This is the rail-side half of a belt stage's end housing. Datum: the pulley's axis, in the joint face; x away from the rail, y across, z up.

- Rail end: x -27, 40 wide, underside at z -23. M4 ports at y ±6, z 0 and y ±15.5, z -19. A channel 21 wide above z 3.6 and one 24 wide above z -21.2 can locate the housing. A T-slot along each side, at z -10.5, 6.2 wide at the mouth and 6.3 deep, stays open at its end.
- Bearings: two, 12 x 24 x 6, outer faces at y ±18.4.
- Between them: 26 mm pulley flanges. The belt passes at z ±11.9 and may wander to y ±8.5.
- Cap: four M4 at y ±15.5, z ±19; two 2.5 mm dowels at y ±17, z -14.4.
- Motor mount, either side: 19.95 mm spigot, 1.2 long; M4 at x -15, z ±13.
- Bumper stems, 3.5 mm: rail face, y ±15.5, z 19.

The belt pulls the shaft railward with 640 N. End blows of 0.7 J push outward. 6,000 a year.

At 6,000 a year with this many features, I die cast it in A380, then mill the joint and face and bore it together with its cap.

The belt presses the body against the rail, so it is mainly end blows that load its screws. Two of them clamp the end wall from inside, so it is 5 mm thick with a 2 mm root radius. The pulley's room is 26 mm wide and leaves 7 mm side walls for the motor mount's threads. The belt windows narrow with their draft from 19.5 to 18.8 mm, still 0.9 mm clear of a wandering belt.

Lips 1.5 mm thick hold the bearings with 0.2 mm of total float, and their 20 mm eyes take the motor spigot. Two lugs enter the rail's channels with 0.3 mm of play. Each upper hole does two jobs: tapped 14 mm deep from the joint for the cap's screw, and left plain at 3.3 mm at the rail end for the bumper's stem.

CAD program (FreeCAD, mm):

```python
"""Housing body."""

import math
import FreeCAD as App
import Part
from FreeCAD import Vector

CORE = {3: 2.5, 4: 3.3, 5: 4.2}
CLEAR = {3: 3.4, 4: 4.5, 5: 5.5}
STOCK = 0.5  # left on die castings where they are machined
DRAFT, CORE_DRAFT = 1, 2
RAIL_W = 40
RAIL_WALL = 1.8
CHANNEL_W, CHANNEL_Z = 21, 26.6
SLOT_Z = 12.5
SLOT_DEEP = 6.3
PASSAGE_W = 24  # the belt's return run
PORT_Y = 6
PORT_TAP = 14
PULLEY_W = 17
BEARING_D = 24
BEARING_W = 6
SHOULDER_Y = 12.4
SHAFT_END = SHOULDER_Y + BEARING_W
HOUSING_L, HOUSING_W, HOUSING_H, HOUSING_R = 27, RAIL_W, 46, 2
HOUSING_CAST_W = 41.5
AXIS_Z = HOUSING_H / 2
END_WALL, END_WALL_R = 5, 2  # the body's wall against the rail, which leads a blow on the bumpers into the screws
ROOM_W = 26
ROOM_H = 39
ROOM_R = 8
EYE_D, SEAT_D, END_FLOAT = 20, BEARING_D + 0.01, 0.2  # seats H7; the lips leave the bearings this float
SEAT_Y = SHAFT_END + END_FLOAT / 2
DOWEL_D = 2.5
DOWEL_IN = 5
DOWEL_DRILL = 2.3
DOWEL_RUN_OUT = 0.8
DOWEL_LEAD = 0.2
DOWEL_Y, DOWEL_Z = 17, -14.4  # both below the axis, so that the cap fits one way up only
DOWEL_TIGHT = (DOWEL_D - 0.02, DOWEL_IN)
TIE_Y, TIE_Z = 15.5, 19
MOUNT_HOLES = [(20, 0), (-15, 13), (-15, -13)]  # M4 for a motor flange, on both sides
WINDOW_W, WINDOW_H, WINDOW_Z = PULLEY_W + 2.5, 6, 11.5  # the belt passes clear, also when it runs against a pulley flange
KEY_L, KEY_H, KEY_PLAY = 2, 3.5, 0.3  # lugs that locate it in the profile
ENTRY_L, ENTRY_H = 6, 8.6  # notch at the end of each T-slot
FLUTE_PITCH, FLUTE_W, FLUTE_DEEP = 7.5, 1, 0.4
SIDES = (-1, 1)


def slope(angle):
    return math.tan(math.radians(angle))


def rounded_rectangle(centre, w, h, r):
    """A wire square to X, with its width along Y and its height along Z."""
    corners = []
    for i, (sy, sz) in enumerate(((1, 1), (-1, 1), (-1, -1), (1, -1))):
        middle = centre + Vector(0, sy * (w / 2 - r), sz * (h / 2 - r))
        angles = [math.radians(90 * i + a) for a in (0, 45, 90)]
        corners.append([middle + Vector(0, r * math.cos(a), r * math.sin(a)) for a in angles])
    edges = []
    for corner, following in zip(corners, corners[1:] + corners[:1]):
        edges.append(Part.Arc(*corner).toShape())
        edges.append(Part.LineSegment(corner[2], following[0]).toShape())
    return Part.Wire(edges)


def drafted(start, way, w, h, r, length, angle, end_r=0):
    """A block with round corners that runs from the start along X, that way, and narrows by the draft angle."""
    less = length * slope(angle)
    end = start + Vector(way * length, 0, 0)
    block = Part.makeLoft([rounded_rectangle(start, w, h, r),
                           rounded_rectangle(end, w - 2 * less, h - 2 * less, r - less)], True, True)
    if end_r:
        block = block.makeFillet(end_r, [e for e in block.Edges if abs(e.CenterOfMass.x - end.x) < 1e-4])
    return block


def blind_hole(d, deep, core, run_out, lead_in):
    """A reamed hole that points down X, with the drill's run-out and point under it."""
    r, end = core / 2, deep + run_out
    points = [(0, 0), (-end - r / slope(59), 0), (-end, r), (-deep, r), (-deep, d / 2),
              (-lead_in, d / 2), (0, d / 2 + lead_in), (0, 0)]
    section = Part.Face(Part.makePolygon([Vector(x, y, 0) for x, y in points]))
    return section.revolve(Vector(0, 0, 0), Vector(1, 0, 0), 360)


DOWELS = [(s * DOWEL_Y, DOWEL_Z) for s in SIDES]


def housing_top(x):
    """Half the housing's height at that distance from the seam."""
    return HOUSING_H / 2 - abs(x) * slope(DRAFT)


def housing_shell(way, length):
    return drafted(Vector(-way * STOCK, 0, 0), way, HOUSING_CAST_W, HOUSING_H + 2 * STOCK * slope(DRAFT),
                   HOUSING_R, length + STOCK, DRAFT)


def housing_flutes():
    """Three V-grooves that run along the top and back underneath."""
    back, run = -2 * HOUSING_L, 3 * HOUSING_L
    deep = FLUTE_DEEP / math.cos(math.radians(DRAFT))  # the depth is square to the drafted face
    rim, root = housing_top(back) + deep, housing_top(back) - deep
    flutes = []
    for s in SIDES:
        for y in (-FLUTE_PITCH, 0, FLUTE_PITCH):
            groove = Part.makePolygon([Vector(back, y - FLUTE_W, s * rim), Vector(back, y, s * root),
                                       Vector(back, y + FLUTE_W, s * rim), Vector(back, y - FLUTE_W, s * rim)])
            flutes.append(Part.Face(groove).extrude(Vector(run, 0, s * run * slope(DRAFT))))
    return flutes


def bearing_room():
    """Both bearing seats, and the eyes in the lips outside them."""
    along = Vector(0, 1, 0)
    eye_l = HOUSING_CAST_W + 2
    seats = Part.makeCylinder(SEAT_D / 2, 2 * SEAT_Y, Vector(0, -SEAT_Y, 0), along)
    eyes = Part.makeCylinder(EYE_D / 2, eye_l, Vector(0, -eye_l / 2, 0), along)
    return seats.fuse(eyes)


def housing_machining():
    """What is milled off both halves: the sides, the bearing seats, and the flange's tapped holes."""
    sides = [Part.makeBox(4 * HOUSING_L, 2, 2 * HOUSING_H, Vector(-2 * HOUSING_L, y, -HOUSING_H))
             for y in (-HOUSING_W / 2 - 2, HOUSING_W / 2)]
    holes = [Part.makeCylinder(4 / 2, HOUSING_W + 2, Vector(x, -HOUSING_W / 2 - 1, z), Vector(0, 1, 0))
             for x, z in MOUNT_HOLES]
    return [*sides, bearing_room(), *holes]


def housing_body_hollows():
    """The pulley's room and the belt's two windows."""
    floor = END_WALL - HOUSING_L
    room = drafted(Vector(STOCK, 0, 0), -1, ROOM_W, ROOM_H, ROOM_R, STOCK - floor, CORE_DRAFT, END_WALL_R)
    windows = [drafted(Vector(floor, 0, s * WINDOW_Z), -1, WINDOW_W, WINDOW_H, 1.5, END_WALL, 2 * CORE_DRAFT)
               for s in SIDES]
    return [room, *windows]


def housing_body_casting():
    shell, flutes, hollows = housing_shell(-1, HOUSING_L), housing_flutes(), housing_body_hollows()
    entries = [drafted(Vector(-HOUSING_L, s * HOUSING_W / 2, SLOT_Z - AXIS_Z), 1,
                       2 * (SLOT_DEEP - 1), ENTRY_H, 1.5, ENTRY_L, 2 * CORE_DRAFT) for s in SIDES]
    keys = [drafted(Vector(-HOUSING_L, 0, z + KEY_PLAY + KEY_H / 2 - AXIS_Z), -1,
                    w - 2 * KEY_PLAY, KEY_H, 1, KEY_L, 2 * CORE_DRAFT)
            for w, z in ((CHANNEL_W, CHANNEL_Z), (PASSAGE_W, RAIL_WALL))]
    casting = shell.multiFuse(keys).removeSplitter()
    for tool in (*hollows, *flutes, *entries):
        casting = casting.cut(tool)
    return casting


casting, machining = housing_body_casting(), housing_machining()
dowel_hole = blind_hole(*DOWEL_TIGHT, DOWEL_DRILL, DOWEL_RUN_OUT, DOWEL_LEAD)
body = casting.common(Part.makeBox(2 * HOUSING_L, 2 * HOUSING_W, 2 * HOUSING_H,
                                   Vector(-2 * HOUSING_L, -HOUSING_W, -HOUSING_H)))
for tool in machining:
    body = body.cut(tool)
# The lower screws pass on into the profile; the upper holes are tapped, and take the bumpers at their far end
for y, z, d, deep in ((PORT_Y, 0, CLEAR[4], HOUSING_L), (TIE_Y, -TIE_Z, CLEAR[4], HOUSING_L),
                      (TIE_Y, TIE_Z, CORE[4], HOUSING_L), (TIE_Y, TIE_Z, 4, PORT_TAP)):
    for s in SIDES:
        body = body.cut(Part.makeCylinder(d / 2, deep, Vector(0, s * y, z), Vector(-1, 0, 0)))
for y, z in DOWELS:
    body = body.cut(dowel_hole.translated(Vector(0, y, z)))

result = body.removeSplitter()
Part.show(result)
```
